Close a robot's conveyor module from below and across its open end; 200 a year. Datum: middle of the frame's underside, x to the open end, z up.

Frame: ±412.5 wide, rails ending at x 595; M5 threads at x ±300 and ±500, y ±345. The side covers slope from x 595 at the bottom to x 625 at z 28. The end face lies at x 625, under a threshold at z 105.

Leave room for 50 mm posts (±300, ±195), a 28 mm plug (0, 0), cover stays (x ±294, y beyond ±369) and wall noses (end face, y beyond ±386, above z 36).

End face: M12 sensor (y −185, z 53); threshold screws M4 (y ±165, ±330, z 92); key access (y ±209, ±281, z 77).

Below hang four 20 g sensors (±570, ±345), each with an 8 mm lead and two M4 screws 38 apart, square to its aim, and aimed outward to mid-flank, 65° off x.

It carries almost nothing but itself, so thin sheet will do: 1.5 mm DC01, laser-cut, folded and powder-coated, about 12 kg.

One blank makes both floor and end face. The floor folds up at x 597, just past the rails' ends, follows the side covers' slope to x 625 and then stands upright to z 102. That saves a joint where the sheet is most in view.

The pan is 824 mm wide, 0.5 mm inside the frame on each side. Corner notches clear the wall noses by 3 mm at the side and 1 mm below, and four edge notches clear the cover stays.

Eight 5.5 mm holes take the frame's screws. The posts get 56 mm holes, 3 mm clear all round, and the plug 44 mm, so that it passes with its cable on. Sheet this thin can't hold an M4 thread, so the sensors' and threshold's screws get clinch nuts. Four 9 mm holes in the end face let the key in.

The model, in CadQuery:

```python
"""Belly pan. Closes the module from below and turns up as the sill of the open end.

Origin: on the pan's underside, 1.5 below the middle of the frame's underside. PAN_TOP and the names in _Z are heights above the robot's floor.
"""

import math
import cadquery as cq

LENGTH = 1250
WIDTH = 828
SKIN = 1.5  # sheet of skins, bands and belly pan, and its inside bend radius
WALL = 76
FLARE_W = 48
BAND_Z, BAND_CHAMFER = 380.5, 30
SKIRT_L = 596
SKIRT_RETURN = 45
INNER_SKIN_Z = 418
END_X = LENGTH / 2
FACE_Y = WIDTH / 2 - SKIN
CHANNEL_Y = WIDTH / 2 - WALL
RISER_X = 300
RISER_Y = 195
RISER_D = 50
END_TUBE_X, GATE_TUBE_X = -500, 500
PAN_SCREW_Y, PAN_TOP, PAN_PLUG_HOLE = 345, 484, 44
RAIL_L = LENGTH - 2 * BAND_CHAMFER
TUBE_X = (END_TUBE_X, -RISER_X, RISER_X, GATE_TUBE_X)
TRANSFER_Z = 500
BELT_Y = 245
BELT_TEETH = 25
T10_PITCH = 10
T10_BACK = 2
T10_CORD = 0.94
BEAM = 60
END_PLATE_T = 12
MOUTH_SCREW_Y = (165, 330)
MOUTH_SCREW_Z = 474
DOCK_EYE_Y = -185
DOCK_EYE_Z = 435
PULLEY_R = BELT_TEETH * T10_PITCH / (2 * math.pi) - T10_CORD
BELT_Z = TRANSFER_Z - T10_BACK - PULLEY_R
FLANK_X = 570
FLANK_Y = 345
FLANK_HOLES = 38
FLANK_FAN, FLANK_EDGE = 110, 10  # the fan's edge leans this far out from the flank, and so passes the skirt
FLANK_AIM = FLANK_EDGE + FLANK_FAN / 2
CLEAR = {3: 3.4, 4: 4.5, 5: 5.5, 6: 6.6, 8: 9, 10: 11, 12: 12.5}
CLINCH_HOLE = {4: 5.4, 5: 6.4, 6: 8.7}
Z = cq.Vector(0, 0, 1)
NEAR, FAR = -1, 1
SIDES = (NEAR, FAR)

FLANK_AT = [(x, y) for x in (-FLANK_X, FLANK_X) for y in (-FLANK_Y, FLANK_Y)]


def both(*values):
    return [s * v for v in values for s in SIDES]


def flank_screw(x, y, u):
    """Where a screw falls on the pan, u from the middle of the flank unit at x, y."""
    aim = math.radians(math.copysign(FLANK_AIM, -x * y))
    return (x - u * math.sin(aim), y + u * math.cos(aim))


def block(x0, x1, y0, y1, z0, z1):
    middle = ((x0 + x1) / 2, (y0 + y1) / 2, (z0 + z1) / 2)
    return cq.Workplane("XY").box(abs(x1 - x0), abs(y1 - y0), abs(z1 - z0)).translate(middle)


def folded(points, t, half_width):
    """Folded sheet: its outer face runs through the points, the metal lies to its left, inside radius t."""
    face = [cq.Vector(*p) for p in points]
    ways = [(b - a).normalized() for a, b in zip(face, face[1:])]
    pairs = list(zip([ways[0], *ways], [*ways, ways[-1]]))
    back = [p + Z.cross(a + b) * (t / (1 + a.dot(b))) for p, (a, b) in zip(face, pairs)]
    sheet = cq.Workplane("XZ").polyline(face + back[::-1]).close().extrude(half_width, both=True)
    for outer, inner in list(zip(face, back))[1:-1]:
        for corner, radius in ((inner, t), (outer, 2 * t)):
            sheet = sheet.edges(cq.selectors.NearestToPointSelector((corner.x, 0, corner.y))).fillet(radius)
    return sheet


section = [(-RAIL_L / 2, 0), (RAIL_L / 2 + 2, 0), (END_X, BAND_CHAMFER), (END_X, PAN_TOP - BAND_Z)]  # the fold clears the rails' ends
pan = folded(section, SKIN, FACE_Y - 0.5)
for s in SIDES:
    pan = pan.cut(block(END_X - 5, END_X, s * (CHANNEL_Y + FLARE_W - 3), s * FACE_Y, INNER_SKIN_Z - 1 - BAND_Z, PAN_TOP))  # walls' noses
    for x in both(SKIRT_L / 2 - 4):
        pan = pan.cut(block(x - 12, x + 12, s * (WIDTH / 2 - SKIRT_RETURN - 2), s * FACE_Y, 0, SKIN))  # skirt stays

floor = cq.Workplane("XY", origin=(0, 0, SKIN))
pan = pan.copyWorkplane(floor).rarray(2 * RISER_X, 2 * RISER_Y, 2, 2).hole(RISER_D + 6, SKIN)
pan = pan.copyWorkplane(floor).hole(PAN_PLUG_HOLE, SKIN)
pan = pan.copyWorkplane(floor).pushPoints(FLANK_AT).hole(9, SKIN)
pan = (
    pan.copyWorkplane(floor)
    .pushPoints([flank_screw(x, y, u) for x, y in FLANK_AT for u in both(FLANK_HOLES / 2)])
    .hole(CLINCH_HOLE[4], SKIN)
)
pan = pan.copyWorkplane(floor).pushPoints([(x, y) for x in TUBE_X for y in both(PAN_SCREW_Y)]).hole(CLEAR[5], SKIN)

sill = cq.Workplane("YZ", origin=(END_X, 0, 0))
pan = pan.copyWorkplane(sill).pushPoints([(DOCK_EYE_Y, DOCK_EYE_Z - BAND_Z)]).hole(CLEAR[12], SKIN)
pan = (
    pan.copyWorkplane(sill)
    .pushPoints([(y, MOUTH_SCREW_Z - BAND_Z) for y in both(*MOUTH_SCREW_Y)])
    .hole(CLINCH_HOLE[4], SKIN)
)
pan = (
    pan.copyWorkplane(sill)
    .pushPoints([(y + v, BELT_Z - BAND_Z) for y in both(BELT_Y) for v in both((BEAM + END_PLATE_T) / 2)])
    .hole(9, SKIN)  # for the key that tensions the belts
)

result = pan
```
